Two of these plates, 6,000 a year, form the floor and roof of an open indoor case and must not hide the circuit boards between them. From the plate's middle, M3 posts stand at (±39, ±33) mm and a computer's M2.5 spacers at (17.3, 10) and (−37.6, −15.6). Building pins with a 4.8 mm shank, 4.95 mm ribs and a 6 mm collar must grip on an 8 mm grid, at least along all four sides out to ±32 mm and along the middle row, and a user may push one in at mid-plate with 50 N.

The plate has to be seen through and has only through features, so I laser cut it from 4 mm clear acrylic. One pattern serves floor and roof.

The outline is 86 x 76 mm with 4 mm corners, which leaves 2.3 mm between a post hole and the nearest edge. The 39 pin holes are 4.88 mm, under the 4.95 mm ribs, so the pins hold by friction. The cut must stay between 4.78 and 4.94 mm. Post holes are 3.4 mm and spacer holes 2.9 mm, normal clearances.

With 50 N at the middle of a 78 mm span, the moment is 975 N mm. Across the 61 mm left between three holes, that gives 6 MPa. The middle row is weaker: its nine holes leave 42 mm, and the 66 mm span across it gives 825 N mm, so 7.4 MPa, still low for acrylic. The thinnest web, 1.7 mm, lies between the rear spacer hole and a pin hole.

The part in build123d (millimetres):

```python
"""Case plate."""

from build123d import *

PITCH = 8
PLATE_L, PLATE_T, PLATE_R = 86, 4, 4
PLATE_W = 76
POST_X = 39
POST_Y = 33
POST_HOLE = 3.4
PLATE_BORE = 4.88
SPACER_HOLE = 2.9
SPACERS = [(17.3, 10), (-37.6, -15.6)]  # the computer's two mounting holes
PLATE_HOLES = [(PITCH * i, PITCH * j) for j in range(-4, 5) for i in range(-4, 5) if 4 in (abs(i), abs(j)) or j == 0]
POSTS = [(i * POST_X, j * POST_Y) for i in (-1, 1) for j in (-1, 1)]


def discs(points, d, z=0):
    with BuildSketch(Plane.XY.offset(z)) as sketch:
        with Locations(*points):
            Circle(d / 2)
    return sketch.sketch


def oblong(length, width, plane=Plane.XY, at=(0, 0), r=0):
    with BuildSketch(plane) as sketch:
        with Locations(at):
            RectangleRounded(length, width, r) if r else Rectangle(length, width)
    return sketch.sketch


with BuildPart() as plate:
    extrude(oblong(PLATE_L, PLATE_W, r=PLATE_R), amount=PLATE_T)
    for points, d in ((PLATE_HOLES, PLATE_BORE), (POSTS, POST_HOLE), (SPACERS, SPACER_HOLE)):
        extrude(discs(points, d), amount=PLATE_T, mode=Mode.SUBTRACT)

result = plate.part
```
